- Moves 6 l/min of pesticide mix at about 1.5 bar, at 9,500 rpm. Two pumps share this piece, and they turn in opposite directions.
- Datum: the chamber's joint face, z toward the motor.
- Chamber: 42 mm across; its floor lies at z = -13 round a 14 mm inlet and rises to -11.5 at the wall.
- Runs on a fixed 4 mm steel spindle, wetted by the liquid. The spindle's 7 mm head stops it at z = -5.3, a boss at z = 22.
- Carries a magnet ring, glued on, from z = 5 to 20: bore 9.05 mm with a flat 3.9 mm from the axis, 21.4 mm outside, in a can of about 23 mm.
- Torque 0.1 N m at most.
- 60,000 a year.

Curved vanes would pump better, but they suit one direction only. Six straight radial vanes serve both pumps with one mould.

Their tips run at a radius of 17.7 mm, or 17.6 m/s, and half the square of that speed times the density gives about 1.5 bar. There is little margin, so the pressure must be tested. The vanes stand 5.9 mm high on a 36 mm back plate and clear the chamber's floor by about 1 mm at their tips.

PPS with 40% glass hardly swells in chemicals, so the bore keeps its size. How it wears on steel in gritty water must be tested.

The hub has a shoulder at z = 5 for the magnets and a flat that drives them. The flat pushes square to its face, so its lever is at most half its width, 2.2 mm, and 0.1 N m is at least 45 N there. The bore is 4.2 mm at the plate and opens to 4.7 mm at the far end, for the core pin. That end can wander by 0.35 mm, and the magnets have about twice that to the can. End play is 0.3 mm each way.

The part in CadQuery (millimetres):

```python
"""Impeller. Six radial vanes on a back plate."""

import cadquery as cq

MOULD_DRAFT = 1
CAN_DEEP = 24
IMPELLER_D = 36
PUMP_PIN = 4

IMPELLER_Z, IMPELLER_TIP, MAGNET_FLAT = -5, -10.9, 3.9

impeller = (
    cq.Workplane("XZ")
    .polyline([
        (PUMP_PIN / 2 + 0.1, IMPELLER_Z),
        (IMPELLER_D / 2, IMPELLER_Z),
        (IMPELLER_D / 2, IMPELLER_Z + 2),
        (5.6, IMPELLER_Z + 2),
        (5.5, 5),
        (4.5, 5),
        (4.33, CAN_DEEP - 2.3),
        (PUMP_PIN / 2 + 0.35, CAN_DEEP - 2.3),
        (PUMP_PIN / 2 + 0.1, IMPELLER_Z + 3),
    ])
    .close()
    .revolve(360, (0, 0, 0), (0, 1, 0))
)

magnet_flat = (
    cq.Workplane("XY", origin=(0, 0, 5))
    .moveTo((MAGNET_FLAT + 8) / 2, 0)
    .rect(8 - MAGNET_FLAT, 10)
    .extrude(CAN_DEEP - 5, taper=-0.6)
)

vanes = (
    cq.Workplane("XY", origin=(0, 0, IMPELLER_Z))
    .polarArray(12.2, 0, 360, 6)
    .rect(11, 1.8)
    .extrude(IMPELLER_TIP - IMPELLER_Z, taper=MOULD_DRAFT)
)

result = impeller.cut(magnet_flat).union(vanes)
```
